On the trigger board of a surge protector, this conductor is held down at one end by solder that melts at 138 °C; when that lets go, a sprung finger must lift it 2.7 mm and so open the circuit. Along the 1.6 mm thick board, counted from the centre of a 2.4 mm hole where the fixed end is soldered, a slot runs from 15.8 to 21.4 mm, the 2 mm thick finger pushes up through it at 19.4 mm with 2.3 N, and the board ends at 32 mm; its side edge lies 2.4 mm from the hole's centre. The push lasts for the product's life at up to 80 °C and must not peel the joint, the current is a surge pulse of microseconds, and 30,000 pieces are needed each year.

The link has to be limp near its fixed end, so that the finger can lift it, and stiff at its tip, so that the solder is not peeled. Phosphor bronze strip, 0.2 mm thick, stamped and tinned, gives the first, and a folded rib gives the second.

The leaf is 30 mm long and 3 mm wide. Lifting it 2.7 mm at the finger takes about 3 x 110,000 x 0.002 x 2.7 / 19.4³ = 0.24 N, a tenth of the finger's push.

The rib stands 2.2 mm high along the last 13 mm. It starts 2.4 mm before the finger and runs to the tip, so the push reaches the joint through a stiff beam. If solder covers the 8.6 x 3 mm that lie on the board, its near edge sees about 0.09 MPa of direct pull and 0.39 MPa from the lever, 0.5 MPa in all. The rib points up, out of the finger's way, and stays within the board's edge.

At the fixed end, a leg 2.2 mm wide enters the 2.4 mm hole and stands 0.4 mm out below for solder.

The model, in CadQuery:

```python
"""Thermal link. A leaf with a leg in the trigger board. A rib stiffens its tip, so that the finger loads the whole fusible joint and cannot peel it."""

import cadquery as cq

SIDES = (-1, 1)
BOARD_T = 1.6
LEAF_W = 3
LEAF_R = 0.6
LEG_W = 2.2
LEG_L = 1.5
LINK_T = 0.2
LINK_L = 30
LINK_RIB_L = 13
LINK_RIB_Y = 2.3
LINK_RIB_TOP = 2.2

half_t = LINK_T / 2
outer_r = LEAF_R + LINK_T
leg_end = -BOARD_T - 0.4
rib_out = LINK_RIB_Y + half_t
rib_in = LINK_RIB_Y - half_t

# Leaf and leg, bent from one strip
link = (
    cq.Workplane("XZ")
    .moveTo(-half_t, leg_end)
    .lineTo(-half_t, -LEAF_R)
    .tangentArcPoint((half_t + LEAF_R, LINK_T), relative=False)
    .lineTo(LINK_L, LINK_T)
    .lineTo(LINK_L, 0)
    .lineTo(half_t + LEAF_R, 0)
    .tangentArcPoint((half_t, -LEAF_R), relative=False)
    .lineTo(half_t, leg_end)
    .close()
    .extrude(LEAF_W / 2, both=True)
)

# The leg is narrower than the leaf
notch_w = LEAF_W - LEG_W / 2
for s in SIDES:
    notch = cq.Workplane("XY").box(2 * LEG_L, notch_w, 10)
    link = link.cut(notch.translate((0, s * (LEG_W / 2 + notch_w / 2), 0)))

# Rib along the tip
rib = (
    cq.Workplane("YZ", origin=(LINK_L - LINK_RIB_L, 0, 0))
    .moveTo(0, 0)
    .lineTo(rib_out - outer_r, 0)
    .tangentArcPoint((rib_out, outer_r), relative=False)
    .lineTo(rib_out, LINK_RIB_TOP)
    .lineTo(rib_in, LINK_RIB_TOP)
    .lineTo(rib_in, outer_r)
    .tangentArcPoint((rib_in - LEAF_R, LINK_T), relative=False)
    .lineTo(0, LINK_T)
    .close()
    .extrude(LINK_RIB_L)
)

result = link.union(rib)
```
